A prosthetic hook screws into its wrist with a 1/2-20 UNF stud, and must stop at one exact angle so that its gas fitting lines up with the tube. Your part fixes it there.

The wrist's end face is flat and at least 36 mm across. The tube leaves it through an eyelet 17 mm from the stud's axis, whose 7 mm flange stands 2 mm proud, and two 4 mm spanner holes are sunk in it, 11 mm to either side of the axis. The hook's neck, 26 mm in diameter, stands 6 mm from that face. The stud's thread runs out 4 mm from the wrist's face, into an undercut. The neck already has a 3 mm hole for a pin spanner, and the fitter should need no second tool.

In use the wearer turns the wrist by the hook, with up to 3 N m, and the hook must not shift. The part is handled, sits in the open and touches sleeves. One for each arm, 50 a year.

The hook has to lock at any angle, so a shoulder will not do; a jam nut will. I make it a round ring of 26 mm, flush with the neck, because a hexagon would catch on sleeves.

It is 5 mm thick in a 6 mm gap, which leaves 1 mm to back it off the wrist's face. Four millimetres of it meet full thread, about three turns.

Clamped on the wrist's face it bears at a mean radius of 9.7 mm, so 3 N m asks for some 310 N of friction, helped by the thread. Three radial holes, 3 mm in diameter and 3 mm deep, take the spanner that fits the neck.

It is turned, tapped and parted from 6061-T6 bar. The outer edge has a 0.4 mm chamfer, and tumbling takes off the burrs.

The part in build123d (millimetres):

```python
"""Hook lock ring."""

import math
from typing import NamedTuple
from build123d import *

HOOK_STUD, HOOK_STUD_PITCH = 12.7, 1.27  # 1/2-20 UNF, the standard stud of terminal devices
LOCK_RING_T = 5  # the hook screws into the wrist until its gas fitting stands over the tube's eyelet, and this ring locks it there
NECK_D = 26
DRILL_POINT = 0.3  # height of a 118 degree point, in diameters
DOWN = (0, 0, -1)
BACKWARD = (-1, 0, 0)


class Bore(NamedTuple):
    """A hole of kind drill, flat (flat bottom), bored (flat and finished), ream or tap. deep: drilled depth under a reamer or tap; sink: countersink."""
    at: tuple
    along: tuple
    d: float
    depth: float
    kind: str = "drill"
    deep: float = 0
    pitch: float = 0
    sink: float = 0

    @property
    def pilot(self):
        d = round(self.d + 0.001 - {"tap": self.pitch, "ream": 0.2, "bored": 0.2}.get(self.kind, 0), 1)
        return d if d <= 13 else math.floor(2 * d) / 2


def polar(radius, angle, centre=(0, 0)):
    return centre[0] + radius * math.cos(math.radians(angle)), centre[1] + radius * math.sin(math.radians(angle))


def outline(points):
    """A sketch through (x, y) corners; a third number rounds that corner."""
    with BuildSketch() as sketch:
        Polygon(*[p[:2] for p in points], align=None)
        for x, y, radius in (p for p in points if len(p) > 2):
            fillet(sketch.vertices().sort_by_distance((x, y, 0))[0], radius)
    return sketch.sketch


def turned(outside, inside=None, plane=Plane.XY, mode=Mode.ADD):
    """Revolves (diameter, z) corners, both lists rising in z, about the plane's normal."""
    inside = inside or [(0, outside[0][1]), (0, outside[-1][1])]
    corners = dict.fromkeys((p[0] / 2, *p[1:]) for p in [*outside, *reversed(inside)])
    revolve(plane * (Plane.XZ * outline(list(corners))), Axis(plane.origin, plane.z_dir), mode=mode)


def drill(*bores):
    for b in bores:
        mouth = [(b.sink, 0), (b.d, (b.sink - b.d) / 2)] if b.sink else [(b.d, 0)]
        pilot = [(b.pilot, b.depth), (b.pilot, b.deep)] if b.deep > b.depth else []
        point = [] if b.kind != "drill" and not b.deep else [(0, max(b.depth, b.deep) + DRILL_POINT * b.pilot)]
        turned([*mouth, (b.d, b.depth), *pilot, *point], plane=Plane(b.at, z_dir=b.along), mode=Mode.SUBTRACT)


NECK_VENT = Bore((NECK_D / 2, 0, -2.7), BACKWARD, 3, 10)  # also takes the pin spanner
LOCK_RING = [(NECK_D, 0), (NECK_D, LOCK_RING_T - 0.4), (NECK_D - 0.8, LOCK_RING_T)]
LOCK_RING_THREAD = Bore((0, 0, LOCK_RING_T), DOWN, HOOK_STUD, LOCK_RING_T + 3, "tap", LOCK_RING_T + 6, HOOK_STUD_PITCH)
LOCK_RING_HOLES = [Bore((*polar(NECK_D / 2, angle), LOCK_RING_T / 2), (*polar(-1, angle), 0), NECK_VENT.d, 3) for angle in (90, 180, 270)]  # for the pin spanner

with BuildPart() as ring:
    turned(LOCK_RING)
    drill(LOCK_RING_THREAD, *LOCK_RING_HOLES)

result = ring.part
```
